In a plastic rack for 36 test tubes, this part keeps the tubes upright near their feet and leads static charge away. The tubes are 25 mm in diameter, six by six at a pitch of 31.75, centred on the rack. From that centre, the side walls' inner faces are at x ±103.2 and the end walls' at y ±94.5; each end wall has an opening 184 mm wide, its outer face at y ±97. The part lies on ribs that continue upward: 2.8 mm thick at y 0 from x ±96.5 outward, and 3.6 thick at y ±79 from x ±95.5 outward. Openings 7 mm wide in the side walls, at y ±8, are there to catch it. An earth contact with an M3 thread hangs below at x 99.8, y 55. Solvent drips on it; 1600 are needed each year.

The part must conduct, resist solvents and guide tubes, and it is flat. That makes it a laser-cut plate of 1.2 mm stainless 304. A plastic grid would guide the tubes but not drain the charge.

The holes are 26 mm, which gives each tube 0.5 mm all round and leaves webs of 5.75 mm between neighbours.

The plate is 205.7 mm wide, 0.3 mm clear of each side wall. Four tabs, 6 mm wide, reach 0.7 mm past the wall's face into the openings, so the plate snaps in without screws. Its middle part, 183 mm wide, runs on into the end openings and stops 0.3 mm inside the rack's outer face.

Notches pass the ribs: 3.4 mm wide at y 0 and 4.1 mm at y ±79. A 3.2 mm hole takes the screw of the earth contact, which clamps on bare metal.

CAD program (build123d, mm):

```python
"""Lower rack plate."""

import math
from build123d import *

MOULD_DRAFT = 0.6
RACK_W = 212
RACK_D = 194
RACK_H = 98
RACK_WALL = 2.2
SHELF_Z = 37
RACK_PLATE_T = 1.2
POST_W = 13
STUD_Y, SNAP_Y, SNAP_W, SNAP_BITE = 79, 8, 6, 0.7
TUBE_PITCH = 31.75
TUBE_ROWS = 6
GLASS_D = 25
TUBE_PLACES = [((i - (TUBE_ROWS - 1) / 2) * TUBE_PITCH, (j - (TUBE_ROWS - 1) / 2) * TUBE_PITCH) for j in range(TUBE_ROWS) for i in range(TUBE_ROWS)]
RACK_PINS = [(-102.5, -90), (102.5, -44), (99.8, 55)]  # two guide pins and the earth pin


def tan(degrees):
    return math.tan(math.radians(degrees))


def rack_inside(z):
    """Half the width between the rack's side walls at height z over the rack's underside; it holds from this plate's seat (SHELF_Z) up."""
    return RACK_W / 2 - RACK_WALL - (RACK_H - z) * tan(MOULD_DRAFT)


z = SHELF_Z
upper = False

half, deep = rack_inside(z) - 0.3, RACK_D / 2 - RACK_WALL - 1
with BuildPart() as plate:
    with BuildSketch():
        RectangleRounded(2 * half, 2 * deep, 2)
        RectangleRounded(RACK_W - 2 * POST_W - 3, RACK_D - 0.6, 1)
        with GridLocations(1, 2 * SNAP_Y, 1, 2):  # tabs
            Rectangle(2 * (rack_inside(z) + SNAP_BITE), SNAP_W)
        with GridLocations(2 * half, 1, 2, 1):
            Rectangle(2 * (half - 96), 3.4, mode=Mode.SUBTRACT)
        if upper:
            with GridLocations(2 * 98, 2 * STUD_Y, 2, 2):
                Rectangle(3.8, 2.8, mode=Mode.SUBTRACT)
        else:
            with GridLocations(2 * half, 2 * STUD_Y, 2, 2):
                Rectangle(2 * (half - 95.2), 4.1, mode=Mode.SUBTRACT)
            with Locations(RACK_PINS[2]):
                Circle(3.2 / 2, mode=Mode.SUBTRACT)
        with Locations(*TUBE_PLACES):
            Circle((GLASS_D + 1) / 2, mode=Mode.SUBTRACT)
    extrude(amount=RACK_PLATE_T)

result = plate.part
```
